A hub that carries a wafer chuck sits from above in a crossed-roller bearing, and this part must hold it there from below and turn with it, in a vacuum chamber baked at 80 °C. The bearing's inner ring is 20 mm inside, with its bore's edges chamfered 0.4 mm, and 27.2 mm outside at its lower face, and its fixed outer ring begins at 28.2 mm; the hub's journal, 20 mm across, ends 0.1 mm inside that face. A table lies as little as 4.1 mm below the bearing; a push of 1 N on the chuck's rim, 75 mm from the axis, must not lift the hub, and 20 are needed a year.

The hub needs a cap that pulls the bearing's inner ring against its shoulder and touches nothing that stands still. A turned disc of 304 with one central M4 screw into the journal does this.

The disc is 26 mm across. It bears on the inner ring over a width of 13 - 10.4 = 2.6 mm and keeps 1.1 mm from the fixed outer ring all round. Because the journal ends 0.1 mm inside the bearing, the screw's pull goes into the ring.

A push on the chuck's rim gives 1 x 75 = 75 N·mm. Against the disc's edge, 13 mm from the axis, that is about 75 / 13 = 6 N, far below what an M4 screw clamps with.

The thickness of 3 mm takes the countersunk head, about 2.5 mm high, so nothing stands out below. That leaves 4.1 - 3 = 1.1 mm to the table at the lowest point of the lift.

CAD program (FreeCAD, mm):

```python
"""Retainer, drawn upside down: z = 0 is its lower face, with the countersink, and the face at z = -3 bears on the inner ring."""

import FreeCAD as App
import Part
from FreeCAD import Vector

CLEAR = {2: 2.4, 3: 3.4, 4: 4.5, 6: 6.6}
SINK = 2.24
NECK_D = 26
RETAINER_T = 3


def bore(d, depth):
    return Part.makeCylinder(d / 2, depth, Vector(0, 0, -depth))


def countersunk(m, depth, sunk=0):
    r = SINK * m / 2 + sunk
    cone = Part.makeCone(0, r, r, Vector(0, 0, -r))
    return cone.fuse(bore(CLEAR[m], depth))


retainer = Part.makeCylinder(NECK_D / 2, RETAINER_T, Vector(0, 0, -RETAINER_T))
retainer = retainer.cut(countersunk(4, RETAINER_T)).removeSplitter()

result = retainer
Part.show(result)
```
